Children join the beams of a toy quadcopter with this pin, pushing it in and pulling it out by hand many times; 480,000 are needed a year. It ties two parts that lie face to face: from that joint face, each has a hole 7.8 mm deep, 4.85 mm across at mid-depth and about 4.92 mm toward its ends, with a counterbore 6.2 mm across and 0.8 mm deep at both ends. The joint should have no rattle, and in a hard landing the pin is pulled along its axis with about 36 N.

The pin must spring, slide and survive repeated use, so it is acetal. It is 15.5 mm long and stays within the two holes. A 6.0 mm collar sits in the two counterbores at the joint and centres it.

Each end is slotted 6.4 mm deep into two prongs. Their lips, 5.2 mm across, spring out in the far counterbore. Each prong bends 0.22 mm to pass the hole, a strain of about 1.5 × 1.7 × 0.22 / 6² = 1.6%. The lips stand only on the middle 3 mm of each prong, and their backs slope so that a hand can pull the pin out. They also have to hold the 36 N. To slip back into the hole each prong (0.8 mm⁴, 2600 MPa) bends 0.18 mm, which takes 3 × 2600 × 0.8 × 0.18 / 6³ = 5.2 N. With backs at 36° to the axis and a friction of 0.2, the two would let go at about 2 × 5.2 × (0.2 + 0.71) / (1 − 0.2 × 0.71) = 11 N, less than a third of that. The backs therefore stand at 66° and rise over only 0.09 mm of length; by the same sum they hold about 2 × 5.2 × (0.2 + 2.22) / (1 − 0.2 × 2.22) = 45 N. That hold, and whether a child's hand still frees the pin, are to be tested.

A small rib on each prong brings the width to 4.92 mm and takes up the play. The 3.0 mm bore keeps the wall at 0.9 mm. The mould parts along the axis, with a core pin drawn from each end.

The model, in CadQuery:

```python
"""Pin."""

import cadquery as cq

SINK_H = 0.8
BEAM_H = 7.8
PIN_D, PIN_BORE, PIN_LIP, PIN_COLLAR = 4.8, 3.0, 5.2, 6.0
PIN_SLOT_W, PIN_SLOT_L, PIN_RIBS_D, PIN_LIP_W = 1.4, 6.4, 4.92, 3.0

end, lip, collar = BEAM_H - 0.05, BEAM_H - SINK_H + 0.03, SINK_H - 0.03
# The backs of the lips are steep, 66 degrees to the axis, to hold in a hard landing
half = [(PIN_COLLAR / 2, collar), (PIN_D / 2, collar), (PIN_D / 2, lip), (PIN_LIP / 2, lip + 0.09), (PIN_LIP / 2, lip + 0.36), (PIN_D / 2 - 0.05, end), (PIN_BORE / 2 + 0.08, end)]
pin = (
    cq.Workplane("XZ")
    .polyline([(PIN_BORE / 2, 0), *[(r, -z) for r, z in half[::-1]], *half])
    .close()
    .revolve(360, (0, 0), (0, 1))
)

sides = (
    cq.Workplane("XY", origin=(0, 0, lip))
    .circle(PIN_COLLAR / 2)
    .circle(PIN_D / 2)
    .extrude(SINK_H)
    .cut(cq.Workplane("XY").box(2 * PIN_COLLAR, PIN_LIP_W, 4 * BEAM_H))
)
pin = pin.cut(sides).cut(sides.mirror("XY"))

# A friction rib on each prong takes up the play in the hole
ribs = (
    cq.Workplane("XY", origin=(0, 0, 0.5 - lip))
    .rarray(PIN_RIBS_D - 0.6, 1, 2, 1)
    .circle(0.3)
    .extrude(2 * lip - 1)
)
slots = (
    cq.Workplane("XZ")
    .pushPoints([(0, end), (0, -end)])
    .slot2D(2 * PIN_SLOT_L, PIN_SLOT_W, 90)
    .extrude(PIN_D, both=True)
)

result = pin.union(ribs).cut(slots)
```
